Two props stiffen each upright of a squat rack fore and aft, 20,000 a year, each welded between the 50 mm square upright and a flat base plate that extends 210 mm from the upright's axis. An M10 nut on the plate, 110 mm from that axis, has to be reached with a spanner under the prop, and its bolt ends 16 mm above the plate. A slider on the upright comes down to 488 mm above the plate at its lowest setting and must not be obstructed down to there; with its pin pulled it can slide further, and the props are its stop; the moment at the upright's foot is 280 N·m.

A short, straight strut loaded along its length does this with little steel: S235 tube, 50 × 25 × 1.5 mm, sawn, and powder coated after welding. Its 50 mm width matches the upright's.

Both ends are mitred at 45 degrees, so the piece is symmetrical and fits either side. The outer face is 247.5 mm long and meets upright and plate 175 mm from their corner. That is 200 mm from the axis, with 10 mm of plate left for the weld, and far below the slider's lowest setting. A slider let go with its pin pulled lands on the props' upper ends, 175 mm above the plate.

Over the nut, the prop's lower face is about 55 mm above the plate, 39 mm clear of the bolt's end.

If the two props took the whole moment, with their feet centred 182 mm either side of the axis, each would carry 280 / 0.364 × 1.41 = 1,090 N. On 211 mm² that is 5 MPa. Half-round notches in the outer face drain the tube.

The model, in FreeCAD:

```python
"""Brace. Its long outer face lies on z = 0."""

from math import sqrt

import FreeCAD as App
import Part
from FreeCAD import Vector

TUBE = 50
INSIDE_R = 1
THIN_WALL = 1.5
NOTCH = 10  # half-round drains at welded tube ends
BRACE_H, BRACE_REACH = 25, 175
BRACE_L = BRACE_REACH * sqrt(2)


def rounded_bar(width, height, radius):
    bar = Part.makeBox(
        width, 2 * BRACE_L, height,
        Vector(-width / 2, -BRACE_L, -(BRACE_H + height) / 2),
    )
    long_edges = [e for e in bar.Edges if abs(e.tangentAt(e.FirstParameter).y) > 0.99]
    return bar.makeFillet(radius, long_edges)


tube = rounded_bar(TUBE, BRACE_H, THIN_WALL + INSIDE_R).cut(
    rounded_bar(TUBE - 2 * THIN_WALL, BRACE_H - 2 * THIN_WALL, INSIDE_R)
)

# 45 degree mitres at both ends, drawn past the tube above and below
top_y = BRACE_L / 2 + BRACE_H
bottom_y = BRACE_L / 2 - 2 * BRACE_H
profile = Part.makePolygon([
    Vector(-TUBE, -top_y, BRACE_H),
    Vector(-TUBE, top_y, BRACE_H),
    Vector(-TUBE, bottom_y, -2 * BRACE_H),
    Vector(-TUBE, -bottom_y, -2 * BRACE_H),
    Vector(-TUBE, -top_y, BRACE_H),
])
mitres = Part.Face(profile).extrude(Vector(2 * TUBE, 0, 0))

notches = [
    Part.makeCylinder(NOTCH / 2, 4 * BRACE_H, Vector(0, y, -2 * BRACE_H))
    for y in (-BRACE_L / 2, BRACE_L / 2)
]

result = tube.common(mitres).cut(notches).removeSplitter()
Part.show(result)
```
